The front beam of a mower rolls ±6° and slides back 8 mm on this part, which also leads the beam's cables into the case. Positions are in mm along its axis, to the rear from the front face of the beam's clamp, with the beam forward.

- Beam clamp: 0 to 24, bore Ø16, two M5 set screws from above at 6 and 18.
- Plain plastic bushes, bore Ø16.06, fixed in the chassis: 54 to 66 and 157 to 169.
- A stop piece fixed on the part: 100 to 124, bore Ø16, set screws from above at 106 and 118. It must line up with the beam clamp.
- Six cables, Ø2 to 3, with plugs that need a Ø10 way.
- Worst load: 230 N along the axis at the beam's corner, 165 to one side.
- Room: 15 ahead of the clamp, 25 behind the rear bush.
- Damp and mud at the front.
- A year's need is 8,000.

Cables through the middle and bushes outside make this a tube. The Ø10 bore passes the plugs one after another, and the outside is ground to Ø15.95, about 0.1 mm free in the bushes.

The corner load bends it with 230 × 165 = 38,000 N mm. The tube's section modulus is 337 mm³, so the stress is 113 MPa, within what stainless 303 carries. That steel also resists damp and machines cleanly.

At 170 mm long it starts level with the clamp and reaches through the rear bush even with the beam forward.

Two flats, 1 mm deep, take the set screws. Each is 17.2 mm long, and two 5 mm screws 12 mm apart just fill it, so the flat fixes the piece lengthwise as well as in angle. Both flats are milled on one side, which lines up clamp and stop piece.

Both ends have a 1.4 mm outer chamfer to enter the bushes and a 0.6 mm inner one to spare the cables.

The model, in CadQuery:

```python
"""Pivot pin."""

import cadquery as cq

PIN_D, PIN_BORE, PIN_X = 16, 10, (-434, -264)
FLAT = 1  # depth of the flats for the set screws
ROCKER_X = -322
CLAMP_L = 24
CLAMP_HOLES = (6, 18)

CLAMP_X = PIN_X[0] + CLAMP_L / 2
PIN_L, PIN_FLAT = PIN_X[1] - PIN_X[0], 2 * CLAMP_HOLES[0] + 5.2  # a clamp's two set screws just fill their flat, which places it
PIN_FLATS = [x - PIN_FLAT / 2 - PIN_X[0] for x in (CLAMP_X, ROCKER_X)]
PIN_GROUND, PIN_CHAMFER, PIN_LEAD_IN = PIN_D - 0.05, 0.6, 1.4

r, bore, c, lead = PIN_GROUND / 2, PIN_BORE / 2, PIN_CHAMFER, PIN_LEAD_IN
pin = (
    cq.Workplane("XZ")
    .polyline([(bore, c), (bore + c, 0), (r - lead, 0), (r, lead), (r, PIN_L - lead), (r - lead, PIN_L), (bore + c, PIN_L), (bore, PIN_L - c)])
    .close()
    .revolve(360, (0, 0), (0, 1))
)
for z in PIN_FLATS:  # flats for the clamps' set screws
    pin = pin.cut(
        cq.Workplane("XY", origin=(0, PIN_D / 2 - FLAT, z))
        .box(PIN_D, PIN_D, PIN_FLAT, centered=(True, False, False))
    )

result = pin
```
